This conductor brings one phase of a 1600 A circuit breaker in through the back of its insulating casing. Datum: the pole's centre plane, the conductor's mid-height and the casing's rear face.

- Casing opening: 58.3 wide × 25.3 high at the rear face.
- Inside, the front end lies 66 in front of the datum and carries a brazed contact 58 wide, 16 high, centred 1 below mid-height.
- An arc horn lies on top, held by two M4 screws at ±5, 55.5 in front.
- Two steel angles on the casing's rear face hold the conductor in depth. Their lips are 57 wide and 2 thick, reach 8 back, and stand 21 apart.
- Busbar: four M10 bolts in a row at 20 pitch, 24 behind the datum, centred 5 to the left.
- The next phase's metal begins 50 to the right; keep 14 of air.
- Load: 1600 A continuous, 2 kN sideways at the bolts.
- 3,000 a year.

Copper ETP carries the current with little loss. A 58 × 25 bar fills the casing's opening and runs at 1600/1450 = 1.1 A/mm². Where two grooves, 8 wide and 2 deep, take the clamps' lips, 58 × 21 remains, still only 1.3 A/mm². The 2 kN acts 24 mm behind the casing, which puts about 4 MPa into that section.

Four holes of 10.5 at 20 pitch need more width than the bar has, so the end widens to an 80 × 26 palm, set 5 to the left. Its right edge stands at 35, which leaves 15 of air to the next phase. Fillets of 5.2 ease the step.

The piece is milled from drawn bar 25 thick, so its top and bottom need only the grooves, the bolt holes, the horn's two blind M4 holes, 11 deep, and a diamond knurl of 0.2 on the palm. A silver coat keeps the joints from oxidising.

The model, in CadQuery:

```python
"""Upper left terminal.

x = 0 is the pole's centre plane and z = 0 the conductor's mid-height, as in the brief.
y runs toward the back, and the casing's rear face lies at y = 226 (CASE_BACK), not at 0.
"""

import math
import cadquery as cq

SIDES = (-1, 1)

POLE_PITCH, PALM_PITCH = 90, 95  # the outer poles' palms are set outward
CASE_BACK = 226
BAR_T = 25
UPPER_W = 58
UPPER_FRONT = 160
PALM_W, PALM_Y = 80, (236, 262)
PALM_HOLE, PALM_HOLE_PITCH, PALM_HOLE_Y = 10.5, 20, 250  # four holes for M10 bolts or lugs
PALM_FILLET, PALM_CORNER, KNURL_PITCH, KNURL_DEPTH = 5.2, 0.5, 4, 0.2
CLAMP_T = 2
CLAMP_LIP = 8
HORN_SCREW_Y = 170.5
HORN_THREAD = 11
HORN_SCREWS = [(s * 5, HORN_SCREW_Y) for s in SIDES]


def knurl_grooves(hand, x, y):
    """The parallel grooves of one hand of a palm's diamond knurl, about the palm's middle."""
    half = (PALM_Y[1] - PALM_Y[0]) / 2
    count = round((PALM_W / 2 + half) / KNURL_PITCH)
    return (
        cq.Workplane("XZ", origin=(x, y, BAR_T / 2 + KNURL_DEPTH))
        .rarray(KNURL_PITCH / math.sqrt(2), 1, 2 * count, 1)
        .polygon(4, 4 * KNURL_DEPTH)
        .extrude(PALM_W, both=True)
        .rotate((x, y, 0), (x, y, 1), hand * 45)
    )


def knurled_palm(x):
    y = sum(PALM_Y) / 2
    holes = (
        cq.Workplane("XY", origin=(x, PALM_HOLE_Y, 0))
        .rarray(PALM_HOLE_PITCH, 1, 4, 1)
        .circle(PALM_HOLE / 2)
        .extrude(BAR_T, both=True)
    )
    palm = (
        cq.Workplane("XY", origin=(x, y, 0))
        .box(PALM_W, PALM_Y[1] - PALM_Y[0], BAR_T)
        .edges("|Z")
        .fillet(PALM_CORNER)
        .cut(holes)
    )
    for hand in SIDES:
        grooves = knurl_grooves(hand, x, y)
        palm = palm.cut(grooves).cut(grooves.mirror("XY"))
    return palm


def terminal_bar(width, front):
    """The bar up to its palm, about its middle plane, with the grooves that the clamps sit in."""
    bar = (
        cq.Workplane("XY")
        .moveTo(0, front)
        .lineTo(width / 2, front)
        .lineTo(width / 2, PALM_Y[0] - PALM_FILLET)
        .tangentArcPoint((PALM_FILLET, PALM_FILLET))
        .lineTo(0, PALM_Y[0])
        .mirrorY()
        .extrude(BAR_T / 2, both=True)
    )
    clamp_grooves = (
        cq.Workplane("YZ")
        .pushPoints([(CASE_BACK + CLAMP_LIP / 2, s * BAR_T / 2) for s in SIDES])
        .rect(CLAMP_LIP, 2 * CLAMP_T)
        .extrude(PALM_W / 2, both=True)
    )
    return bar.cut(clamp_grooves)


offset = POLE_PITCH - PALM_PITCH

horn_holes = (
    cq.Workplane("XY", origin=(0, 0, BAR_T / 2))
    .pushPoints(HORN_SCREWS)
    .circle(4 / 2)
    .extrude(-HORN_THREAD)
)

result = terminal_bar(UPPER_W, UPPER_FRONT).cut(horn_holes).union(knurled_palm(offset))
```
